The generator of a small wind turbine is bolted to the top of a steel mast, and has to come off for exchange. This part is the mast's half of that joint. Its top face is the datum.

- Mast tube: 76.1 mm outside, ending 6 mm below the datum, permanently joined inside and out.
- Generator flange: 125 mm across, with a spigot 76 mm across and 2 mm deep. Four M12 studs on a 100 mm circle, at 45, 135, 225 and 315°, hold it; their nuts are on top.
- A 12 mm lock bolt, guided in the generator flange, hangs down past this part at radius 50 mm and 100°, and slides 8 mm. It must not touch.
- Worst gust: 1.6 kN from any side, 830 mm above the datum.
- The generator is earthed through this joint.
- Outdoors; 1,500 a year.

The gust tips the joint with 1.6 kN × 0.83 m = 1.33 kN m. Blowing along one pair of studs, it pulls 1.33 kN m / 0.1 m = 13.3 kN on a single stud. So the stud holes are tapped right through 14 mm of S355, which gives more thread than the 10.8 mm of an M12 nut. Nuts underneath would come within 3 mm of the tube, where the outer weld lies.

The part is a ring, 125 mm across like the flange above it. Its 76.5 mm bore takes the tube from below and the generator's spigot from above. A 14 mm hole gives the lock bolt 1 mm all round, so only the generator flange guides it.

The ring is laser cut from 15 mm plate. It is faced to 14 mm, and its holes are drilled and tapped, after it is welded to the tube, so that weld shrinkage can't warp the joint face or move the holes. The mast is powder coated, but the joint face stays bare to carry the earth connection.

The model, in FreeCAD:

```python
"""Mast flange. Its underside is at z = 0; the datum, its top face, is at z = 14."""

import math
import FreeCAD as App
import Part
from FreeCAD import Vector

MAST_D = 76.1
MAST_PLAY = 0.4  # in the bore, which takes the tube for welding
FLANGE_D, MAST_FLANGE_T = 125, 14
FLANGE_PCD, FLANGE_STUDS, FLANGE_ANGLE, FLANGE_M = 100, 4, 45, 12
BOLT_R = 50
BOLT_ANGLE = 100
BOLT_PASS = 14


def polar(r, angle, z=0):
    return Vector(r * math.cos(math.radians(angle)), r * math.sin(math.radians(angle)), z)


def circle_of(pcd, count, z=0, start=0):
    return [polar(pcd / 2, start + 360 * k / count, z) for k in range(count)]


def ring(bore, d, height):
    outer = Part.makeCylinder(d / 2, height)
    return outer.cut(Part.makeCylinder(bore / 2, height + 2, Vector(0, 0, -1)))


# the thread, plain at its major diameter
holes = [
    Part.makeCylinder(FLANGE_M / 2, MAST_FLANGE_T + 2, p)
    for p in circle_of(FLANGE_PCD, FLANGE_STUDS, -1, FLANGE_ANGLE)
]
holes.append(Part.makeCylinder(BOLT_PASS / 2, MAST_FLANGE_T + 2, polar(BOLT_R, BOLT_ANGLE, -1)))

result = ring(MAST_D + MAST_PLAY, FLANGE_D, MAST_FLANGE_T).cut(holes)
Part.show(result)
```
